The right half of a robot's top cover closes against a glass screen and its post, and must come off sideways with both in place. Datum: x rearward from the wheel axle, y from the pane's mid-plane, z from the floor, mm.

1. Follow the chassis plan, 770 x 572, corners R85, front bowed R1580, from z 311 up to at most 400. A steel wall 6 inside the plan rises to z 322.
2. The pane rises through the deck from x -377 back into the post, its face at y 2. Foam beside it reaches y 4 and z 388; a steel ledge, x -325 to 255, reaches y 27 at z 386.
3. Post: x 307 to 379, up to y 27.
4. A bar at y 110 to 140, top at z 382, takes a person's 750 N.
5. Forks will be bonded underneath, for studs at y 214, x -285, 10 and 275.
6. Rear face: one M4 screw at y 125, z 345; two antennas with 6.35 mm threads at y 38 and 57, z 368.
7. 200 a year, without a hardened mould.

The shape curves both ways and is needed 200 times a year, so it is vacuum formed in ABS, 3 mm thick, then routed, drilled and painted. The band leans in by 1.5 degrees to leave its tool, and the top edge is rounded to 5 mm.

The deck's flat top is at z 386, its underside at 383, just over the bar. That is too low for the steel ledge, so a shallow mound lifts the middle by 6 mm; its underside at 389 clears the ledge by 3 mm.

The half stops 0.3 mm short of the mid-plane. Its slot edge at y 5.2 passes the foam with 1.2 mm to spare, and the post's cut-out has 0.6 mm. Both are open toward the mid-plane, so the half slides away sideways. At the back are two 6.5 mm antenna holes and a 5 mm screw hole.

The model, in CadQuery:

```python
"""Right deck."""

import math
import cadquery as cq


def sin(degrees):
    return math.sin(math.radians(degrees))


def cos(degrees):
    return math.cos(math.radians(degrees))


def tan(degrees):
    return math.tan(math.radians(degrees))


LENGTH = 770
WIDTH = 572
FRONT, REAR, SIDE = -LENGTH / 2, LENGTH / 2, WIDTH / 2
CORNER_R, BOW_R, BOW_ANGLE = 85, 1580, 7.5
CORNER_Y = SIDE - CORNER_R
BOW_FLAT = (CORNER_Y - (BOW_R - CORNER_R) * sin(BOW_ANGLE)) / cos(BOW_ANGLE)
CORNER_X = FRONT + BOW_R - (BOW_R - CORNER_R) * cos(BOW_ANGLE) + BOW_FLAT * sin(BOW_ANGLE)
ABS_T, DRAFT, EDGE_R = 3, 1.5, 5
BAND_Z, DECK_Z, CROWN = 311, 386, 6
MOUND_FOOT = [(-368, 70), (-160, 145), (100, 212), (290, 184), (372, 90)]
MOUND_TOP = [(-325, 30), (-160, 56), (100, 76), (250, 64), (325, 44)]
DECK_GAP, SLOT_Y, SLOT_R = 0.3, 5.2, 2
ANTENNA_Y = (38, 57)
ANTENNA_Z = 368
LOCK_Y = 125
LOCK_Z = 345
LOCK_HOLE = 5
GLASS_X = (-377, 324)
POST_X = (307, 379)
POST_Y = 27
ASTERN = (1, 0, 0)
RIGHT = (0, 1, 0)


def level(z):
    return cq.Workplane("XY", origin=(0, 0, z))


def band_inset(z):
    return (z - BAND_Z) * tan(DRAFT)


def rear_band(y, z):
    return cq.Plane(origin=(REAR - band_inset(z), y, z), xDir=(-sin(DRAFT), 0, cos(DRAFT)), normal=(cos(DRAFT), 0, sin(DRAFT)))


def rear_wall(y, z):
    return cq.Plane(origin=(REAR, y, z), xDir=RIGHT, normal=ASTERN)


def plan(z, inset):
    """The chassis seen from above: a bowed front and four round corners."""

    def bow(angle):
        return FRONT + BOW_R + (BOW_R - inset) * cos(angle), (BOW_R - inset) * sin(angle)

    def nose(angle, side=1):
        return CORNER_X + (CORNER_R - inset) * cos(angle), side * CORNER_Y + (CORNER_R - inset) * sin(angle)

    def tail(angle, side=1):
        return REAR - CORNER_R + (CORNER_R - inset) * cos(angle), side * CORNER_Y + (CORNER_R - inset) * sin(angle)

    turn = 90 - BOW_ANGLE
    return (
        level(z)
        .moveTo(REAR - inset, -CORNER_Y)
        .lineTo(*tail(0))
        .threePointArc(tail(45), tail(90))
        .lineTo(*nose(90))
        .threePointArc(nose(90 + turn / 2), nose(90 + turn))
        .lineTo(*bow(180 - BOW_ANGLE))
        .threePointArc(bow(180), bow(180 + BOW_ANGLE))
        .lineTo(*nose(270 - turn, -1))
        .threePointArc(nose(270 - turn / 2, -1), nose(270, -1))
        .lineTo(*tail(270, -1))
        .threePointArc(tail(315, -1), (REAR - inset, -CORNER_Y))
        .close()
    )


def span(x0, x1, y0, y1, z, height, radius=0):
    """A block between limits."""
    block = (
        cq.Workplane("XY")
        .box(abs(x1 - x0), abs(y1 - y0), height, centered=False)
        .translate((min(x0, x1), min(y0, y1), z))
    )
    return block.edges("|Z").fillet(radius) if radius else block


def mound(z, points):
    left, right = ([(x, side * y) for x, y in points] for side in (-1, 1))
    return (
        level(z)
        .spline(left)
        .lineTo(*right[-1])
        .spline(right[-2::-1], includeCurrent=True)
        .close()
        .val()
    )


def deck_form(wall=0):
    """Both deck halves as a solid, less wall: the drafted band, and a low mound that rises to a flat strip."""
    band = (
        plan(BAND_Z - 10, wall + band_inset(BAND_Z - 10))
        .extrude(DECK_Z - wall - BAND_Z + 10, taper=DRAFT)
        .faces(">Z")
        .edges()
        .fillet(EDGE_R - wall)
    )
    halfway = [((a + c) / 2, (b + d) / 2) for (a, b), (c, d) in zip(MOUND_FOOT, MOUND_TOP)]
    rise = cq.Solid.makeLoft(
        [mound(DECK_Z - wall + share * CROWN, points) for share, points in ((0, MOUND_FOOT), (0.7, halfway), (1, MOUND_TOP))]
    )
    return band.union(cq.Workplane(obj=rise))


side = 1

slot_z, slot_height = DECK_Z - ABS_T - 1, CROWN + 2 * ABS_T
deck = (
    deck_form()
    .cut(deck_form(ABS_T))
    .intersect(span(-LENGTH, LENGTH, side * DECK_GAP, side * WIDTH, BAND_Z, DECK_Z))
    .cut(span(GLASS_X[0] - 1, POST_X[1], -SLOT_Y, SLOT_Y, slot_z, slot_height, SLOT_R))
    .cut(span(POST_X[0] - 0.6, POST_X[1] + 0.6, -POST_Y - 0.6, POST_Y + 0.6, slot_z, slot_height, SLOT_R))
)
for y in ANTENNA_Y:
    # SMA bulkhead
    deck = deck.cut(cq.Workplane(rear_band(side * y, ANTENNA_Z)).circle(6.5 / 2).extrude(2 * ABS_T, both=True))
deck = deck.cut(cq.Workplane(rear_wall(side * LOCK_Y, LOCK_Z)).circle(LOCK_HOLE / 2).extrude(2 * ABS_T, both=True))

result = deck
```
